A robot's waist turns 241° each way before it must stop. A lug on the turning shoulder pushes a loose piece along a curved slot in the base, until that piece meets a buffer. Design the loose piece; 400 a year.

Radii are from the waist axis, heights from the slot's floor.
- The slot runs between a gear flange of radius 71 mm, 24 mm high, and a wall of radius 80 mm.
- Soft aluminium buffers, 12 mm high, have their faces 111° to each side of the rear.
- The lug spans 40° and points forward at zero. Its underside is at 13 mm.
- The shoulder's face is at 24.5 mm. A seal ring 0.8 mm thick is glued to it, and at one place reaches in to radius 74 mm.
- The buffers start to yield at 10 kN.
- The robot may hang from a ceiling; the piece then lies on the shoulder and must not touch the seal ring.

The angles settle the length. If the piece spans 2h, the lug stops at 180 + 111 − 20 − 2h degrees. For 241° that makes h = 15°, so it spans 30°.

It runs from radius 71.2 to 79.8 mm, with 0.2 mm of play on each side, and its corners are rounded by 1 mm. At 23.5 mm high it meets the buffers below and overlaps the lug by 10.5 mm at its inner rim, and by 9 mm where its top is stepped. The section between them is about 8.6 × 39.5 mm, so 10 kN shears it at only 29 N/mm².

Hanging, it drops 1 mm onto the shoulder. A step 1.5 mm deep in its top, from radius 73 mm outward, then passes the seal ring with 0.7 mm to spare. Only the inner rim touches the shoulder.

I mill it from C45. The buffers are meant to give in a crash, and the steel keeps its shape.

The model, in CadQuery:

```python
"""Waist dog. Slides in the base's slot, pushed by the shoulder's lug. In a robot that hangs from a ceiling it lies on the shoulder by its inner rim, clear of the seal track"""

import math
import cadquery as cq

DOG_R, DOG_ANGLE, DOG_H = (71.2, 79.8), 30, 23.5
TRACK_FLAT = 74
DOG_STEP_R, DOG_STEP = TRACK_FLAT - 1, 1.5  # the step in the waist dog's top, through which the track's flat passes


def sector(z, inner, outer, half):
    """A part of a ring, which reaches half degrees to each side of +x."""
    a, b = (
        [(r * math.cos(math.radians(angle)), r * math.sin(math.radians(angle))) for angle in (-half, 0, half)]
        for r in (inner, outer)
    )
    return (
        cq.Workplane("XY", origin=(0, 0, z))
        .moveTo(*a[0])
        .lineTo(*b[0])
        .threePointArc(b[1], b[2])
        .lineTo(*a[2])
        .threePointArc(a[1], a[0])
        .close()
    )


blank = sector(0, *DOG_R, DOG_ANGLE / 2).extrude(DOG_H).edges("|Z").fillet(1)

# step for the seal track
step = (
    sector(DOG_H - DOG_STEP, DOG_STEP_R, DOG_STEP_R + 14, DOG_ANGLE / 2 + 6)
    .extrude(DOG_STEP)
    .edges("|Z")
    .fillet(5.2)
)

result = blank.cut(step)
```
